- Job: a smooth cover over the inner part of a drone's arm, from the box-shaped mount at the hub to the round hinge.
- Datum: hub centre, measured along the arm's axis.
- Inside it runs a structural tube of 35 mm diameter, which carries all the lift.
- At 160 mm it meets the mount, 44 mm wide and 40 mm high.
- At 357 mm it meets the hinge sleeve, 39 mm round, and should run flush into it. Only the sleeve's blended ribs stand proud, by 1.5 mm at the sides and 0.7 mm at top and bottom.
- It passes out through an opening in the hub's shell between 172 and 177 mm. The opening is 45.2 x 41.2 mm.
- Loads: handling, a cable tie round it at 327 mm and, on one arm in six, a 45 g satellite receiver stuck on top at 202 mm.
- Environment: spray, sun, 0 to 40 °C.
- Quantity: 1,200 a year.

With the tube taking the lift, this piece only has to keep its shape and look tidy. ABS does that in a grade stabilised against sunlight; plain ABS chalks and turns brittle outdoors. 1,200 a year pays for a plain two-part mould with one long core.

The outside starts as a 44 x 40 mm box with rounded corners, which clears the shell's opening by 0.6 mm a side. From 172 mm it tapers to 39 mm round at 322 mm, then runs straight to the hinge. The box's sides lean 1 degree both ways from a parting line at mid-height.

The core pulls out toward the hub, the wide end. It has 0.6 degrees of draft in the box and in the round neck, but along the middle of its top and bottom it falls only 0.68 mm between 172 and 322 mm, which is 0.26 degrees. So the core must be polished along the pull. Its narrow end is 35.1 mm, so the fairing centres itself on the tube there and is glued. The wall is about 1.3 mm at the box end and 1.95 mm at the hinge, where the bore and the flush outside fix it.

The part in FreeCAD (millimetres):

```python
"""Arm root."""

import math

import FreeCAD as App
import Part
from FreeCAD import Vector

FOLD_R = 410
TUBE_D = 35
ROOT_W, ROOT_H, ROOT_CORNER, ROOT_WALL = 44, 40, 5, 1.4
BLOCK_END = 160
ROOT_BOX_END = 172
ROOT_ROUND = 322
ROOT_DRAFT, CORE_DRAFT = 1, 0.6
SLEEVE_D = 39
SLEEVE_L = 53
BOND = 0.1


def sin(degrees):
    return math.sin(math.radians(degrees))


def cos(degrees):
    return math.cos(math.radians(degrees))


def tan(degrees):
    return math.tan(math.radians(degrees))


def polar(angle, radius):
    return radius * cos(angle), radius * sin(angle)


def on_circle(diameter, angles):
    return [polar(angle, diameter / 2) for angle in angles]


FAIRING_END = FOLD_R - SLEEVE_L  # it runs flush into the coupling


def line(a, b):
    return Part.LineSegment(a, b).toShape()


def arc(a, b, c):
    return Part.Arc(a, b, c).toShape()


def box_section(x, by=0):
    """The root's box, drafted both ways from the parting."""
    w, h, lean = ROOT_W / 2 - by, ROOT_H / 2 - by, ROOT_H / 2 * tan(ROOT_DRAFT)
    r = max(ROOT_CORNER - by, 1.5)
    # the rounded corner: its start on the leaning side, its middle and its end on the flat
    draft = math.degrees(math.atan2(lean, h))
    t = r * tan((90 - draft) / 2)
    across, up = polar((90 + draft) / 2, r)
    start = (w - lean + t * sin(draft), h - t * cos(draft))
    middle = (w - lean - t + across, h - r + up)
    end = (w - lean - t, h)

    upper = [(w, 0), start, middle, end] + [(-y, z) for y, z in (end, middle, start)]
    lower = [(-y, -z) for y, z in upper]
    p = [Vector(x, y, z) for y, z in upper + lower + upper[:1]]
    sides = []
    for i in (0, 7):
        sides += [
            line(p[i], p[i + 1]),
            arc(p[i + 1], p[i + 2], p[i + 3]),
            line(p[i + 3], p[i + 4]),
            arc(p[i + 4], p[i + 5], p[i + 6]),
            line(p[i + 6], p[i + 7]),
        ]
    return Part.Wire(sides)


def round_section(x, diameter):
    """A circle in as many arcs as the box has sides."""
    cuts = [0, 30, 60, 120, 150, 180, 210, 240, 300, 330, 360]
    return Part.Wire([arc(*[Vector(x, y, z) for y, z in on_circle(diameter, (a, (a + b) / 2, b))])
                      for a, b in zip(cuts, cuts[1:])])


def root_body():
    neck = [round_section(x, SLEEVE_D) for x in (ROOT_ROUND, FAIRING_END)]
    return Part.makeLoft([box_section(BLOCK_END), box_section(ROOT_BOX_END), *neck], True, True)


def root_core():
    slope, bore = tan(CORE_DRAFT), TUBE_D + BOND
    sections = [box_section(BLOCK_END, ROOT_WALL - (ROOT_BOX_END - BLOCK_END) * slope), box_section(ROOT_BOX_END, ROOT_WALL),
                round_section(ROOT_ROUND, bore + 2 * (FAIRING_END - ROOT_ROUND) * slope), round_section(FAIRING_END, bore)]
    return Part.makeLoft(sections, True, True)


root = root_body().cut(root_core()).removeSplitter()

result = root
Part.show(result)
```
